Inside a valve actuator, one plate carries four stacked limit switches and the lower pivot of the camshaft that works them. Datum: camshaft axis at the top of the supporting posts; mm.

- Posts, 8 across, tapped M4: (33,33), (-77,36), (-77,-36), (31,-36).
- Camshaft: a 4.97 pivot passes through; its 8 mm shoulder rests on the plate's upper face.
- Switch stack: stands on the plate, held by two M3 screws from above at (2,36) and (-20.2,25.7), which reach 3 mm below the switches.
- Two cable mounts, each with an M3 screw reaching equally deep: (0,-28), (-68,11.5).
- Gears turn below the plate, their hubs 0.5 mm from it and the nearest rim, which passes under the switch screws, 2 mm.
- Room: x from -99 to 42, where motor leads rise; y from -43 to 46.
- The cams must keep their distance from the switches within a few hundredths.
- 2,000 a year.

A gear rim running 2 mm underneath rules out nuts on the switch screws, so the plate itself must hold the M3 threads. Steel 3 mm thick gives six turns of thread, and the screws end flush with its lower face. Aluminium of that thickness would hold them less well.

The outline is a plain rectangle, 122 × 84 mm with 5 mm corners. It covers all four posts and stops 3 mm short of the motor leads. It needs no bends, so it is laser-cut from galvanised sheet, which needs no further coating, and no press tool has to be paid for.

The accuracy lies in a few holes. The camshaft's hole is reamed to 5 mm, which leaves 0.03 mm of play. The switch holes are drilled and tapped in the same jig, so cams and switches keep their distance. The four post holes are 4.2 mm, plain clearance for M4, as the plate's exact place on the posts matters less.

The part in build123d (millimetres):

```python
"""Switch plate."""

from collections import namedtuple
from build123d import *

CUT = Mode.SUBTRACT
Tapped = namedtuple("Tapped", "size depth places")
SEAL_T = 1
PIVOT_HOLE = 5
PLATE_T = 3
POSTS = Tapped(4, 8, [(33, 33), (-77, 36), (-77, -36), (31, -36)])
SWITCH_SIZE, SWITCH_HOLES, PLUNGER_X, PLUNGER_H = (27.8, 15.9, 10.3), [(-11.1, -5.15), (11.1, 5.15)], -9.1, 2.8  # V3 microswitch
TIES = [(0, -37), (-68, 2.5)]
TIE_REACH = 9
TIE_SCREWS = [(x, y + TIE_REACH) for x, y in TIES]
PRESSED = 1.9
CAM_LOBE = 22
SWITCH_AT = (PLUNGER_X, CAM_LOBE - PRESSED + PLUNGER_H + SWITCH_SIZE[1] / 2)
SWITCH_SCREWS = [(SWITCH_AT[0] - x, SWITCH_AT[1] - y) for x, y in SWITCH_HOLES]


def panel(x0, x1, y0, y1, r):
    with BuildSketch() as sketch:
        with Locations(((x0 + x1) / 2, (y0 + y1) / 2)):
            RectangleRounded(x1 - x0, y1 - y0, r)
    return sketch.sketch


def gasket(outline, opening, holes, thickness=SEAL_T):
    with BuildPart() as part:
        with BuildSketch():
            add(outline)
            add(opening, mode=CUT)
            for d, places in holes:
                with Locations(*places):
                    Circle(d / 2, mode=CUT)
        extrude(amount=thickness)
    return part.part


holes = [(4.2, POSTS.places), (3, SWITCH_SCREWS + TIE_SCREWS)]

result = gasket(panel(-83, 39, -42, 42, 5), Circle(PIVOT_HOLE / 2), holes, PLATE_T)
```
